- Holds the magnetic sensor that reads a guide tape on the floor.
- Datum: steering axis of the drive unit; x across, y negative toward the sensor, z from the floor.
- Base plate: top at z 25, front edge at y −198, x ±45 wide, with M4 threads at x ±25, y −181.
- Sensor: 180 mm wide, 17 mm deep, z 30 to 80, its back at y −198, with M4 threads at x ±35, z 62.
- The sensor measures a weak magnetic field, which this part must not distort.
- Load: sensor of 0.25 kg, shaken at up to 5 g.
- Indoors, near the floor. 200 a year.

More steel beside the sensor could distort the field that it reads, so the bracket is aluminium. 5052-H32 bends without cracking at the 4 mm inside radius used here.

It is a plain angle of 3 mm sheet, 90 mm wide like the base plate. The upright stands from z 25 to 75 behind the sensor, and the foot runs back 25 mm. The foot's holes lie 10 mm behind the end of the bend, so the 7 mm screw heads sit flat.

Strength doesn't decide the thickness. At 5 g the sensor pulls with 12 N, about 29 mm above the foot: 12 × 29 / 135 = 2.6 MPa.

The blank is cut by laser and bent once. The four 4.5 mm holes are drilled after that, because they set the sensor's height and the bend would move holes cut earlier. It is tumbled and left bare.

The model, in FreeCAD:

```python
"""Tape bracket."""

import math

import FreeCAD as App
import Part
from FreeCAD import Vector


def pairs(x, *ys):
    return [(side * x, y) for y in ys for side in (1, -1)]


CLEAR = {3: 3.4, 4: 4.5, 5: 5.5, 6: 6.6, 8: 9, 10: 11}
CHEEK_LOW = 25
TAPE_Y, TAPE_Z, TAPE_T = -198, 30, 3
TAPE_FOOT, TAPE_HOLES = pairs(25, -181), pairs(35, 62)


def folded(x, y, z, length, height, thick, radius):
    """The section of a sheet with its outer corner at (y, z), bent to an inside radius."""
    outer = radius + thick
    cy, cz = y + outer, z + outer

    def bend(r):
        mid = r * math.sqrt(0.5)
        return Part.Arc(Vector(x, cy - r, cz), Vector(x, cy - mid, cz - mid), Vector(x, cy, cz - r)).toShape()

    def line(a, b):
        return Part.LineSegment(Vector(x, *a), Vector(x, *b)).toShape()

    top, end = z + height, y + length
    return Part.Face(Part.Wire([
        line((y, top), (y, cz)),
        bend(outer),
        line((cy, z), (end, z)),
        line((end, z), (end, z + thick)),
        line((end, z + thick), (cy, z + thick)),
        bend(radius),
        line((y + thick, cz), (y + thick, top)),
        line((y + thick, top), (y, top)),
    ]))


section = folded(-45, TAPE_Y, CHEEK_LOW, 25, TAPE_Z + 45 - CHEEK_LOW, TAPE_T, 4)
bracket = section.extrude(Vector(90, 0, 0))

holes = [Part.makeCylinder(CLEAR[4] / 2, TAPE_T + 2, Vector(x, y, CHEEK_LOW - 1)) for x, y in TAPE_FOOT]
holes += [Part.makeCylinder(CLEAR[4] / 2, TAPE_T + 2, Vector(x, TAPE_Y - 1, z), Vector(0, 1, 0)) for x, z in TAPE_HOLES]

result = bracket.cut(holes)
Part.show(result)
```
